This piece closes a fibre-optic plug's housing and anchors the cable. Distances are from the housing's tip.

- Housing: cavity 7.3 x 3.3 mm at 4.9 mm, widening 0.5 degrees a side to its end at 23 mm. Side windows 3 mm high; rear faces at 12.2 mm, undercut 12 degrees. Assembly by one push.
- Ferrule spring: oval, 4.6 x 3 mm, rear end at 19.5 mm, up to 10.9 N.
- Ferrule carrier, 6 mm wide: stopped at 10.7 mm.
- Two sleeve springs, 1.25 mm across, 4.92 mm off the axis: rear ends at 23.2 mm.
- Sleeve: rear edge at 24 mm, bore there 9.7 mm wide and 5.6 mm high, with a groove 1.5 mm across round each sleeve spring; stopped after 2.8 mm.
- Cable: its 3.0 mm jacket passes through. Yarn is crimped behind 28.3 mm by a ring of 4.76 mm bore with three beads, 0.9 mm apart.
- Loads: 50 N pull; 15 N sideways at 35.8 mm.
- V-0, 60 °C, 400,000 a year.

Two arms reach forward from a spigot and snap into the windows. Their hooks engage 0.49 mm with matching 12-degree faces, so a pull draws them in. The arms are about 1 mm thick, with rounded roots, and hollowed inside to clear the ferrule spring as they bend. Their square tips stop the carrier.

The spigot fits the cavity with 0.05 mm play and takes the side load. At its root, 15 N x 12.6 mm = 189 N·mm. A slot splits the spigot, and one half alone sees about 66 MPa, roughly half the strength of glass-filled V-0 PBT at room temperature.

A plate with two ears seats the sleeve springs. It stands 0.2 mm off the housing, so that the undercut hooks can pass their edges. A gusset stiffens it. Then come a 6.6 mm flange to stop the sleeve and a 4.8 mm post with three grooves for the ring's beads. The 3.2 mm bore passes the jacket. Split halves and one core mould it all.

The model, in CadQuery:

```python
"""Spring push."""

from math import radians, tan
import cadquery as cq

DRAFT, PLAY, BEVEL, FILLET = 0.5, 0.1, 0.3, 0.2
FERRULE_L = 8
FLANGE_H = 3
FLANGE_L = 2
FERRULE_AT = -1
FLOAT = 1.3
FERRULE_END = FERRULE_AT + FERRULE_L
SHOULDER_AT = FERRULE_END - FLANGE_L
KEEPER_L = 1.8
CUP_L = 0.6
NOSE_H = 4.94
NOSE_CORNER = 0.8
NECK_W = 8.44
RIDGE_W = 9.54
HOUSING_L = 23
MOUTH_H = 2.8
CAVITY_W = 7.3
CAVITY_H = 3.3
THROAT_AT = SHOULDER_AT - (FLANGE_H - MOUTH_H) / 2
SLEEVE_END = 24
STROKE = 2.8
LUG_D = 1.2
PUSH_AT = HOUSING_L + 2 * PLAY  # the gap lets the undercut hooks snap in; the springs then hold them in the windows
PLATE_L, GUSSET_L, STEM_D, STOP_D, STOP_L, PUSH_BORE = 1, 1.4, 5.2, 6.6, 0.8, 3.2
STOP_AT = SLEEVE_END + STROKE
PUSH_END = STOP_AT + STOP_L
SPIGOT_AT, SPIGOT_PLAY, SPIGOT_SLOT, PUSH_SEAT = 18.9, 0.05, 2.4, 19.5
ARM_AT, ARM_T, ARM_RELIEF = FERRULE_END + KEEPER_L + CUP_L + FLOAT, 0.95, 3.5
HOOK_W, HOOK_H, HOOK_L, UNDERCUT = 2.7, 0.55, 1.5, 12
POST_D, POST_L, POST_GROOVES, POST_PITCH = 4.8, 4.3, 3, 0.9
MAIN_SPRING = dict(wire=0.5, wide=4.6, high=3, active_coils=8, free_length=15.9)
SIDE_BORE = 1.4
SIDE_X = (NECK_W + SIDE_BORE) / 2
RING_GAP = 0.7
RING_AT = PUSH_END + RING_GAP


def level(z):
    return cq.Workplane("XY", origin=(0, 0, z))


def body(h, play=0.0):
    """A rounded section as wide as the housing, grown by some play."""
    return cq.Sketch().rect(RIDGE_W + 2 * play, h + 2 * play).vertices().fillet(NOSE_CORNER + play)


def hook_face(x):
    """A point of the undercut face on which a hook bears in its window; a pull draws the hook further in."""
    return x, ARM_AT + HOOK_L + (x - CAVITY_W / 2) * tan(radians(UNDERCUT))


def cavity(start, end, corner, play=0.0):
    """A length of the housing's drafted cavity, less some play."""
    grown = 2 * (start - THROAT_AT) * tan(radians(DRAFT)) - 2 * play
    section = cq.Sketch().rect(CAVITY_W + grown, CAVITY_H + grown).vertices().fillet(corner)
    return level(start).placeSketch(section).extrude(end - start, taper=-DRAFT)


def push_bore():
    """The fibres' passage, by which the spring push also slides over the jacket, and the room in which the arms clear the main spring as they snap in."""
    passage = (
        level(PUSH_END + POST_L)
        .workplane(invert=True)
        .circle(PUSH_BORE / 2)
        .extrude(PUSH_END + POST_L - PUSH_SEAT, taper=-DRAFT)
    )
    room = (
        level(PUSH_SEAT)
        .workplane(invert=True)
        .slot2D(MAIN_SPRING["wide"] + 2 * PLAY, PUSH_BORE + 3 * PLAY)
        .extrude(PUSH_SEAT - ARM_AT, taper=-ARM_RELIEF)
    )
    return passage.union(room)


wall, arm, seat = CAVITY_W / 2, CAVITY_W / 2 - ARM_T, MAIN_SPRING["wide"] / 2

# The spigot fills the housing's cavity, and takes the cable's side loads
push = cavity(ARM_AT, PUSH_AT, FILLET, SPIGOT_PLAY).faces("<Z").edges().chamfer(PLAY)

# Ahead of it stand two latch arms, whose square tips end the ferrule's travel; between their rounded roots lies the main spring's seat
gap = (
    cq.Workplane("XZ", origin=(0, CAVITY_H, 0))
    .polyline([(0, ARM_AT), (arm, ARM_AT), (arm, SPIGOT_AT - BEVEL), (seat, SPIGOT_AT + BEVEL),
               (seat, PUSH_SEAT), (SPIGOT_SLOT / 2, PUSH_SEAT), (SPIGOT_SLOT / 2, PUSH_AT), (0, PUSH_AT)])
    .close()
    .extrude(2 * CAVITY_H)
    .edges(cq.selectors.NearestToPointSelector((arm, 0, SPIGOT_AT - BEVEL)))
    .fillet(2 * ARM_T)
    .mirror("YZ", union=True)
)
hooks = (
    cq.Workplane("XZ", origin=(0, HOOK_W / 2, 0))
    .polyline([(wall - FILLET, ARM_AT), (wall + HOOK_H, ARM_AT + HOOK_L - BEVEL), hook_face(wall + HOOK_H), hook_face(wall - FILLET)])
    .close()
    .extrude(HOOK_W)
    .mirror("YZ", union=True)
)
push = push.cut(gap).union(hooks)

# A plate closes the housing, and its ears seat the sleeve springs; a gusset keeps it from dishing under a pull
plate = level(PUSH_AT).placeSketch(body(NOSE_H, -PLAY)).extrude(PLATE_L)
ears = level(PUSH_AT).slot2D(2 * SIDE_X + LUG_D, LUG_D).extrude(PLATE_L)
gusset_top = NECK_W / 2 - GUSSET_L / tan(radians(30))
gusset = (
    cq.Workplane("XZ", origin=(0, CAVITY_H / 2, PUSH_AT + PLATE_L))
    .polyline([(-NECK_W / 2, 0), (NECK_W / 2, 0), (gusset_top, GUSSET_L), (-gusset_top, GUSSET_L)])
    .close()
    .extrude(CAVITY_H)
)
push = push.union(plate.union(ears)).union(gusset)

# The stem's flange stops the sleeve; behind it the post is grooved to grip the aramid yarn
stem = (
    cq.Workplane("XZ")
    .moveTo(0, PUSH_AT + PLATE_L)
    .lineTo(STEM_D / 2, PUSH_AT + PLATE_L)
    .lineTo(STEM_D / 2, STOP_AT)
    .lineTo(STOP_D / 2, STOP_AT)
    .lineTo(STOP_D / 2, PUSH_END)
    .lineTo(POST_D / 2 + FILLET, PUSH_END)
    .tangentArcPoint((POST_D / 2, PUSH_END + FILLET), relative=False)
    .lineTo(POST_D / 2, PUSH_END + POST_L)
    .lineTo(0, PUSH_END + POST_L)
    .close()
    .revolve(360, (0, 0, 0), (0, 1, 0))
)
grooves = (
    cq.Workplane("XZ")
    .pushPoints([(POST_D / 2 + PLAY, RING_AT + (i + 1) * POST_PITCH) for i in range(POST_GROOVES)])
    .circle(FILLET + PLAY)
    .revolve(360, (0, 0, 0), (0, 1, 0))
)
push = push.union(stem.cut(grooves)).cut(push_bore())

result = push
```
